Under four motor pods of a crop-spraying drone, a fitting must hold the nozzle and feed it from a hose. Datum: motor axis, with the pod's screw bosses ending at z = 0.

- Fasten to four bosses at x −19.5 and −8.5, y ±11, with 2.9 × 9.5 tapping screws; their holes are 6.4 mm deep.
- Take a push-in hose coupling with a G1/8 male thread, 5.5 mm long. It is 14 mm across and must point along −x, clear of the bosses' plane.
- Take a nozzle body with a G1/4 female thread on the motor axis, pointing down.
- Hold 3 bar of crop chemicals or rinse water.
- Carry the nozzle and coupling, about 45 g, through 3 g jolts.
- 12,000 a year.

The liquid chooses the material: glass-filled polypropylene resists common crop chemicals and is stiff enough to thread. I mould the elbow and its mounting lug as one piece, in a mould that opens sideways, along y, with slides for both passages and a third, from above, for the four screw holes.

The hose arm lies 9 mm below the boss plane, which leaves 2 mm over the 14 mm coupling. It is 13 mm across. With the G1/8 thread's 9.73 mm cut, 1.6 mm of wall remains: 0.3 MPa × 4.9 / 1.6 = 0.9 MPa, so pressure is no concern.

The upright is 13.5 mm across. Its passage is 7.5 mm at the mouth and narrows upward for draft, ending under a 3 mm roof. Below, a 10 mm spigot carries 8 mm of G1/4 thread. Both threads are cut after moulding.

The lug is 3.7 mm thick at the screws, so they bite 5.8 mm and stop short of the holes' ends. Two gussets stiffen it.

CAD program (CadQuery, mm):

```python
"""Nozzle stem. An elbow under the pod: G1/8 for the hose coupling, G1/4 for the nozzle body.

The pod's screw bosses end at z = -21 here, so heights read 21 mm lower than from the brief's datum.
"""

import math
import cadquery as cq

TAPPING_CLEAR = 3.2
STEM_SCREW_X, STEM_SCREW_Y, STEM_TOP, STEM_LUG_T = (-19.5, -8.5), 11, -21, 3.7
STEM_D, STEM_BORE, STEM_ARM_Z, STEM_ARM, STEM_FLANGE, STEM_SHOULDER, STEM_END = 13.5, 7, -30, 23, -45, -55, -65
STEM_PORT, STEM_PORT_DEPTH = 8.8, 10  # tap drill of G1/8
G14, G18 = (13.16, 1.337), (9.73, 0.907)  # pipe threads: major diameter, pitch


def tan(degrees):
    return math.tan(math.radians(degrees))


def both(points):
    """The points and their mirror images across y = 0."""
    return [*points, *((x, -y) for x, y in points if y)]


def about_z(profile):
    """Revolves a profile of (radius, z)."""
    return cq.Workplane("XZ").polyline(profile).close().revolve(360, (0, 0), (0, 1))


def about_arm(profile):
    """Revolves a profile of (x, radius) round the axis of the arm."""
    return cq.Workplane("XZ", origin=(0, 0, STEM_ARM_Z)).polyline(profile).close().revolve(360, (0, 0), (1, 0))


STEM_SCREWS = both([(x, STEM_SCREW_Y) for x in STEM_SCREW_X])
STEM_LUG_Z = STEM_TOP - STEM_LUG_T


def stem_passages():
    """The upright passage and the one in the arm."""
    r, z = (STEM_BORE + 0.5) / 2, STEM_TOP - 3
    upright = about_z([(0, STEM_END), (r, STEM_END), (r - (z - STEM_END) * tan(0.6), z), (0, z)])
    x = STEM_PORT_DEPTH - STEM_ARM
    arm = about_arm([(x, 0), (x, 3.2), (0, 3.2 + x * tan(0.6)), (0, 0)])
    return upright, arm


def stem_lug():
    """The screw plate, its underside drafted 0.6 degrees to both sides."""
    (x0, x1), y = STEM_SCREW_X, STEM_SCREW_Y
    edge = [(x0 - 3.1, y + 3.4), (x1 + 3.2, y + 3.4), (x1 + 3.5, 3.5), (0, 3)]
    plan = [(x0 - 3.3, 0), *edge, *((a, -b) for a, b in reversed(edge))]
    side, low = y + 4, STEM_LUG_Z + 4 * tan(0.6)
    section = [(-side, STEM_TOP), (-side, low), (0, STEM_LUG_Z - y * tan(0.6)), (side, low), (side, STEM_TOP)]
    return (
        cq.Workplane("XY", origin=(0, 0, STEM_TOP)).polyline(plan).close().extrude(-STEM_LUG_T - 1)
        .intersect(cq.Workplane("YZ").polyline(section).close().extrude(x0 - 5))
    )


def stem_gussets():
    """Ribs between the arm and the lug, thinner toward their ends and cut off at 45 degrees below."""
    middle, reach = sum(STEM_SCREW_X) / 2, STEM_SCREW_Y + 3
    root, tip = 1.2, 1.2 - reach * tan(0.7)
    plan = [(middle - root, 0), (middle - tip, reach), (middle + tip, reach),
            (middle + root, 0), (middle + tip, -reach), (middle - tip, -reach)]
    bottom, top = STEM_ARM_Z - 4, STEM_TOP - 1
    ridge = STEM_LUG_Z + 0.5 - reach
    section = [(0, ridge), (top - ridge, top), (ridge - top, top)]
    return (
        cq.Workplane("XY", origin=(0, 0, bottom)).polyline(plan).close().extrude(top - bottom)
        .intersect(cq.Workplane("YZ").polyline(section).close().extrude(2 * middle))
    )


def stem_blank():
    r = STEM_D / 2
    upright = about_z([
        (0, STEM_TOP), (r - 0.3, STEM_TOP), (r, STEM_TOP - 0.8), (r, STEM_FLANGE + 1.5), (11, STEM_FLANGE + 0.8), (11, STEM_FLANGE - 0.8), (7.6, STEM_FLANGE - 1.5),
        (7.6, STEM_SHOULDER), (G14[0] / 2, STEM_SHOULDER), (G14[0] / 2, STEM_END + 0.8), (G14[0] / 2 - 0.8, STEM_END), (0, STEM_END),
    ])
    arm = cq.Workplane("YZ", origin=(0, 0, STEM_ARM_Z)).circle((STEM_D - 0.5) / 2).extrude(-STEM_ARM)
    screws = (
        cq.Workplane("XY", origin=(0, 0, STEM_LUG_Z - 1))
        .pushPoints(STEM_SCREWS).circle(TAPPING_CLEAR / 2).extrude(STEM_LUG_T + 1)
    )
    stem = upright.union(arm).union(stem_lug()).union(stem_gussets())
    for passage in stem_passages():
        stem = stem.cut(passage)
    return stem.cut(screws)


# threaded port with a 118 degree drill point
port_end, thread_end = STEM_PORT_DEPTH - STEM_ARM, STEM_PORT_DEPTH - 2 - STEM_ARM
port = about_arm([
    (-STEM_ARM, 0), (-STEM_ARM, G18[0] / 2), (thread_end, G18[0] / 2), (thread_end, STEM_PORT / 2),
    (port_end, STEM_PORT / 2), (port_end + STEM_PORT / 2 / tan(59), 0),
])

result = stem_blank().cut(port)
```
